A belt pinion in a prosthetic ankle runs on a fixed axle between a centre plate and a removable shell. Positions are along the axle from the ankle's mid-plane.

- Two drawn-cup needle bearings of 8 mm bore run directly on it, from 6.8 to 18.8 mm and from 24.6 to 36.6 mm.
- The plate has a 5 mm bore, from 0 to 5.5 mm. The shell has a 12 mm bore in line with it, from 38.5 to 44 mm, and a 5 mm tool hole beyond.
- After assembly, the pinion's running axis must be movable by at least 1.8 mm, from outside, to tension a belt.
- A radial M3 thread in the shell, at 41.5 mm, is there for locking.
- Belt loads: 700 N at 29.5 mm, and 400 N at 12.7 mm; at worst they pull in directions 60° apart.
- The shell must still lift off after locking.
- Ten are needed a year.

Both housing bores are fixed, so the axle itself has to move the pinion. I turn the needle track 1 mm off the axis of tip and head: half a turn shifts the pinion by 2 mm. A 4 mm hexagon socket in the head takes the key through the tool hole.

The needles have no inner rings, so the track must be hard. I use 100Cr6, with the track hardened and ground to 7.99 mm. Between its two seats it bends with about 6.3 N·m; over a section modulus of 50 mm³ that is some 127 MPa.

The belts try to turn the axle back with at most 964 N × 1 mm = 0.96 N·m. The head stays soft, so that a cup-point screw can bite. It bites in a groove 2.5 mm wide and 0.24 mm deep, which keeps the raised burr clear of the shell's bore. The shell then still slides off.

The part in CadQuery (millimetres):

```python
"""Axle. Its needle track lies on z; tip and head, which turn in the housing, stand aside by the eccentricity."""

import math
import cadquery as cq

LEAD_IN = 0.3
SLIP = 0.01
END_FLOAT = 0.2
ECCENTRIC = 1
PINION_BEARING = (8, 12, 12)
INNER_SEAT, OUTER_SEAT = 0.5, 38.5
PARTING = 5.5
AXLE_TIP_D, AXLE_HEAD_D, AXLE_END, AXLE_KEY, AXLE_KEY_DEPTH = 5, 12, 44, 4, 3.5
LOCK_LEVEL = 41.5
LOCK_GROOVE_D, LOCK_GROOVE_W = 11.5, 2.5  # the screw's cup bites in a groove, where its burr stays clear of the shell's bore
PIN_PLAY = 0.02

AXLE_TOP = AXLE_END - END_FLOAT


def journal(diameter, start, end, lead_in, x=0):
    """A round length between two heights, with a lead-in at the selected end."""
    return (
        cq.Workplane("XY", origin=(x, 0, start))
        .circle(diameter / 2)
        .extrude(end - start)
        .faces(lead_in)
        .edges()
        .chamfer(LEAD_IN)
    )


track, tip, head, aside = PINION_BEARING[0] - SLIP, AXLE_TIP_D - PIN_PLAY, AXLE_HEAD_D - PIN_PLAY, -ECCENTRIC

lock_groove = (
    cq.Workplane("XY", origin=(aside, 0, LOCK_LEVEL - LOCK_GROOVE_W / 2))
    .circle(AXLE_HEAD_D / 2)
    .circle(LOCK_GROOVE_D / 2)
    .extrude(LOCK_GROOVE_W)
)
hex_socket = (
    cq.Workplane("XY", origin=(aside, 0, AXLE_TOP - AXLE_KEY_DEPTH))
    .polygon(6, AXLE_KEY / math.cos(math.pi / 6))
    .extrude(AXLE_KEY_DEPTH)
)

axle = (
    journal(track, PARTING, OUTER_SEAT, "<Z")
    .union(journal(tip, INNER_SEAT, PARTING, "<Z", aside))
    .union(journal(head, OUTER_SEAT, AXLE_TOP, ">Z", aside))
    .cut(lock_groove)
    .cut(hex_socket)
)

result = axle
```
